- Insulates the copper in one stator slot from the earthed steel core of a pump motor.
- Slot, measured from the motor's axis: it begins at 32.5 mm, where it is 4.7 mm wide, and ends at 47.5 mm, where it is 8.7 mm wide with 2 mm corner radii. The sides are straight. A mouth 2.2 mm wide opens to the bore.
- The core is 28 mm long and its slot edges are stamped. The end turns begin 4 mm beyond each core face.
- Enamelled wire up to 0.75 mm is laid in through the mouth after this part. A film wedge then closes the slot from inside, sliding in endwise.
- Voltage to the core: up to 350 V. The windings may reach 130 °C. Varnish fixes everything at the end.
- There are 24 slots in a motor, so 96,000 pieces a year.

What matters is an unbroken barrier between wire and steel that takes little room from the copper.

- **Polyester film, 0.25 mm:** it sees 350 / 0.25 = 1,400 V/mm, far below what the film withstands, and it bears 130 °C. It fills about 9 mm² of a 98 mm² slot.
- **Cut flat and folded to a U:** the blank needs no mould. The folds follow the slot's 2 mm corners, so the film lies against the steel and the wires do not have to push it there.
- **Open toward the bore:** the wires enter there. Both legs run the full 15 mm to the tooth tips, so a wedge can lap inside them.
- **33 mm long:** it stands 2.5 mm out of each core face. Wires bending out of the slot stay off the stamped edge, and 1.5 mm is left beyond the cuff for them to turn aside.

CAD program (OpenSCAD, mm):

```openscad
// Slot liner.

$fn = 96;

CORE_L = 28;
SLOTS = 24;
TOOTH_W = 3.8;
SLOT_IN = 32.5;
SLOT_OUT = 47.5;
SLOT_CORNER = 2;
LINER_T = 0.25;
LINER_CUFF = 2.5;

function slot_half_width(r, inset) =
    let (half = 180 / SLOTS)
    r * tan(half) - (TOOTH_W / 2 + inset) / cos(half);

// A stator slot between parallel teeth, on the x axis.
module slot(inset = 0, start = SLOT_IN) {
    corner = SLOT_CORNER - inset;
    near = slot_half_width(start, inset);

    // Centres of the rounded outer corners
    x = SLOT_OUT - inset - corner;
    y = slot_half_width(x, inset + corner);

    hull() {
        polygon([[start, -near], [x, -y], [x, y], [start, near]]);
        for (side = [-1, 1])
            translate([x, side * y])
                circle(r = corner);
    }
}

module liner() {
    linear_extrude(height = CORE_L + 2 * LINER_CUFF)
        difference() {
            slot();
            slot(LINER_T, SLOT_IN - 1);
        }
}

liner();
```
